This bracket holds the slide rail of a robot gripper in front of its motor. Datum: the centre of the motor's front face, z forward, x along the rail.

- Behind it: a 3 mm plate that ends at x = ±85, with M3 threads at x = ±40, ±60 and ±80. Six M3 cap heads, 5.5 mm wide, stand on it on a 50 mm circle, the first at 0°.
- Rail: 170 x 9 mm, underside at z = 22, with holes over those threads.
- Two carriages, 20 mm wide, at z = 24 to 32; they must not run off the rail.
- On the axis: a 34 mm disc up to z = 5, then an 18.6 mm pinion up to 20.5.
- Racks pass either side at y = 7.3 to 18, z = 14 to 20, and reach x = ±76 at most. The teeth push them outward with up to 70 N.
- Each carriage loads the rail with 6 N m.
- 300 a year.

The rail screws clamp this piece against the plate behind, so it is printed in ABS with a dense infill. A 10 mm wide bar fills the height from z = 3 to the rail at 22 and clears the rack teeth by 2.3 mm. Each carriage's 6 N m becomes about 150 N on screws 40 mm apart, which the metal plate's threads take.

At the motor the bar swells to a disc that stops at z = 11, 3 mm under the racks. Its bores are 36 mm for the drive disc and 21 mm for the pinion. Holes of 6 mm clear the motor's screw heads, which therefore bear on metal.

A horn on each side backs its rack 0.3 mm away, so the teeth can't push it out of mesh. End caps reach z = 30, in the way of a carriage that would leave the rail.

It prints with the rail seat upward, on supports between the caps.

The part in CadQuery (millimetres):

```python
"""Rail bracket."""

import cadquery as cq

M3_CLEAR = 3.4
M3_BORE = 6
PLAY = 0.2  # round printed pieces
SHEET = 3
SMALL_CLOCK = 30
FRONT_PCD = 50
OUTPUT_PROUD = 1
LINK_BORE = 36
RAIL_LENGTH = 170
RAIL_SEAT = 22
RAIL_SCREWS = (-80, -60, -40, 40, 60, 80)
BAR_HALF, DISC_R, DISC_BLEND, DISC_TOP = 5, 29, 14, 11
HORN_WIDTH, HORN_FROM, HORN_TO, HORN_CROWN, HORN_NECK = 30, 24, 33, 1.2, 14
CAP_THICK, CAP_HEIGHT, CAP_LENGTH = 7, 20, 30
ADAPTER_DISC = 4
PINION_ROOM = 21
RACK_FROM = 14
RACK_THICK = 6
RACK_BACK = 18
RACK_PLAY = 0.3

RAIL_HOLES = [(x, 0) for x in RAIL_SCREWS]

half, horn_top = RAIL_LENGTH / 2 + PLAY, RACK_FROM + RACK_THICK
base = cq.Workplane("XY", origin=(0, 0, SHEET))


def horn(foot, top):
    """A horn with a crowned top, toward +y."""
    half = HORN_WIDTH / 2
    return (
        base.moveTo(-half, HORN_TO)
        .lineTo(-half, foot)
        .lineTo(half, foot)
        .lineTo(half, HORN_TO)
        .threePointArc((0, HORN_TO + HORN_CROWN), (-half, HORN_TO))
        .close()
        .extrude(top - SHEET)
        .edges("|Z")
        .fillet(1.5)
    )


def gripper():
    """The bar under the rail, swelling to a disc on the actuator."""
    low_horn = horn(BAR_HALF, DISC_TOP)
    return (
        base.rect(RAIL_LENGTH, 2 * BAR_HALF)
        .extrude(DISC_TOP - SHEET)
        .union(base.circle(DISC_R).extrude(DISC_TOP - SHEET))
        .edges("|Z")
        .filter(lambda e: abs(e.Center().x) < DISC_R + 1)
        .fillet(DISC_BLEND)
        .union(low_horn)
        .union(low_horn.mirror("XZ"))
    )


# horn, whose neck backs the rack
neck = (
    base.center(0, (RACK_BACK + RACK_PLAY + HORN_TO) / 2)
    .rect(HORN_NECK, HORN_TO - RACK_BACK - RACK_PLAY)
    .extrude(horn_top - SHEET)
)
high_horn = horn(HORN_FROM, horn_top).union(neck)

# end cap
cap = (
    cq.Workplane("XY")
    .center(half + CAP_THICK / 2, 0)
    .rect(CAP_THICK, CAP_HEIGHT)
    .extrude(CAP_LENGTH)
    .edges("|Z")
    .fillet(1)
)

bracket = (
    gripper()
    .union(base.rect(2 * half, 2 * BAR_HALF).extrude(RAIL_SEAT - SHEET))
    .union(high_horn)
    .union(high_horn.mirror("XZ"))
    .union(cap)
    .union(cap.mirror("YZ"))
    .cut(base.circle(LINK_BORE / 2).extrude(OUTPUT_PROUD + ADAPTER_DISC + 1 - SHEET))
    .cut(base.circle(PINION_ROOM / 2).extrude(RAIL_SEAT - SHEET))
    .cut(base.pushPoints(RAIL_HOLES).circle(M3_CLEAR / 2).extrude(RAIL_SEAT - SHEET))
    .cut(  # these screws bear on the backing plate, not on plastic
        base.polarArray(FRONT_PCD / 2, SMALL_CLOCK + 90, 360, 6)
        .circle(M3_BORE / 2)
        .extrude(RAIL_SEAT - SHEET)
    )
)

result = bracket
```
